- The floor of a robot's water tank, which also carries a removable mop underneath.
- Datum: the seam with the tank's upper half, z = 0; x and y from the robot's centre, y rearward.
- Upper half: clear polycarbonate, wall 2.6 mm. Its outline spans x = ±135 and ends at the rear on a radius of 171.5. Its front is at y = 86, with two horns forward to y = 56 outside x = ±103.2. The seam must stay watertight for life.
- Mop carrier: plate top at z = −2.3. Three 11 mm bosses with magnets, 8 × 3 mm, rise to z = −0.9 at (±75, 104) and (0, 128). Matching magnets belong in this part.
- Three screw heads, 4.2 mm across, rise to z = −0.9 at (±58, 118) and (0, 97).
- Chassis: two rails, flat on top at z = −2.1, run along y under the horns' inner edges, out to x = ±106.5 and back to y = 79.6. The tank slides in on them, and they carry its front when it is full.
- Loads: 4 N up from the mop and about as much drag, any way in the plane.
- Tap water, 5 to 40 °C. 100,000 a year.

The seam decides the material: polycarbonate welds to the polycarbonate above and needs no gasket or screws. A tongue 1.25 mm thick and 1.2 mm high runs round the plate, 0.15 mm inside the upper half's wall. It locates the halves for the weld. Between flat faces nothing would melt first, and an ultrasonic weld couldn't be trusted to stay watertight. So a pointed ridge runs all round the plate, 0.5 mm high and 0.6 mm wide at its foot, 1.3 mm in from the edge, under the middle of the upper half's wall. The tongue stands 0.7 mm higher, so it has lined up the halves before the ridge touches. The weld melts the ridge and spreads it under the 2.6 mm wall, as a film of about 0.06 mm.

The plate is 2.1 mm thick, which leaves 0.2 mm over the mop's carrier. It is flat, so most of the tank's height stays water.

Magnets pull well but resist sliding poorly. So each carrier boss enters a tapered socket, 11.6 mm wide and 1.2 mm deep, and the socket's wall takes the drag. Above it the magnet is glued into an 8.1 mm pocket, under a closed roof of 1.6 mm, so the tank's water doesn't reach it. Its lower face stays open to the damp of the mop, so the magnet needs a rustproof coat, such as epoxy over nickel.

Three more recesses, 7 mm wide and 1.6 mm deep, clear the rising screw heads by 0.4 mm. Low bosses inside keep 2 mm of plastic over them. Everything draws along z, so two mould plates suffice.

The part in CadQuery (millimetres):

```python
"""Tank base. Here z counts from the floor under the robot, so the seam, the brief's z = 0, lies at z = 16.5."""

import math
import cadquery as cq

WALL = 3
CLEAR_WALL = 2.6
DRAFT = 1
BOSS = 5.8
GLUE_GAP = 0.1
R_SKIN, Z_SKIRT, LEAN = 172.4, 21, 3.1
SHELL_IN = 0.8
Z_UNDER = 11.4
Z_FLOOR = Z_UNDER + WALL
TANK_X, TANK_Y, TANK_HORN_Y, TANK_HORN_X = 135, 86, 56, 103.2
Z_TANK = Z_FLOOR
Z_TANK_SEAM = 16.5
MAGNETS = [(75, 104), (-75, 104), (0, 128)]
Z_MAGNET = Z_TANK + 1.2
MOP_POSTS = [(58, 118), (-58, 118), (0, 97)]


def tan(angle):
    return math.tan(math.radians(angle))


def skin(z, inset=0):
    """Radius of the leaning side wall at height z."""
    return R_SKIN - inset - (z - Z_SKIRT) * tan(LEAN)


def level(z):
    return cq.Workplane("XY", origin=(0, 0, z))


def bosses(spots, z0, z1, d=BOSS):
    """Drafted round bosses, d across at their free end z1."""
    foot = d + 2 * abs(z1 - z0) * tan(DRAFT)
    return level(z0).pushPoints(spots).circle(foot / 2).extrude(z1 - z0, taper=DRAFT)


def holes(spots, z0, z1, d, draft=0):
    return level(z0).pushPoints(spots).circle(d / 2).extrude(z1 - z0, taper=draft)


def edge(less, z0, z1, draft=0):
    """The tank's plan, less all round, drawn out from z0 to z1; with draft it narrows toward z1."""
    height, back = z1 - z0, 190
    x_horn = (TANK_X + TANK_HORN_X) / 2
    y_horn = (TANK_HORN_Y + back) / 2
    horns = (
        cq.Sketch()
        .push([(-x_horn, y_horn), (x_horn, y_horn)])
        .rect(TANK_X - TANK_HORN_X - 2 * less, back - TANK_HORN_Y - 2 * less)
        .reset()
        .vertices()
        .fillet(5 - less)
    )
    middle = (
        level(z0)
        .center(0, (TANK_Y + back) / 2)
        .rect(2 * x_horn, back - TANK_Y - 2 * less)
        .extrude(height, taper=draft)
    )
    wall = level(z0).circle(skin(Z_TANK_SEAM, SHELL_IN + 0.3 + less)).extrude(height, taper=draft)
    return level(z0).placeSketch(horns).extrude(height, taper=draft).union(middle).intersect(wall)


base = edge(0, Z_TANK_SEAM, Z_TANK, 8)

# a ridge under the upper half's wall, which melts first in the weld
ridge = edge(CLEAR_WALL / 2 - 0.3, Z_TANK_SEAM, Z_TANK_SEAM + 0.5, 30)
# its inner flank
ridge = ridge.cut(edge(CLEAR_WALL / 2 + 0.3 - 0.5 * tan(30), Z_TANK_SEAM + 0.5, Z_TANK_SEAM, 30))
base = base.union(ridge)

# tongue of the weld
tongue = edge(CLEAR_WALL + 0.15, Z_TANK_SEAM, Z_TANK_SEAM + 1.2).cut(
    edge(CLEAR_WALL + 1.4, Z_TANK_SEAM, Z_TANK_SEAM + 1.2)
)
base = base.union(tongue)

base = (
    base.union(bosses(MAGNETS, Z_TANK_SEAM, Z_MAGNET + 4.6, 13.6))
    .cut(holes(MAGNETS, Z_TANK, Z_MAGNET, 11.6, 5))  # sockets that take the mop's drag
    .cut(holes(MAGNETS, Z_MAGNET, Z_MAGNET + 3, 8 + GLUE_GAP))
    .union(bosses(MOP_POSTS, Z_TANK_SEAM, Z_TANK_SEAM + 1.5, 10))
    .cut(holes(MOP_POSTS, Z_TANK, Z_TANK + 1.6, 7, 5))  # room for the screws of the mop's posts
)

result = base
```
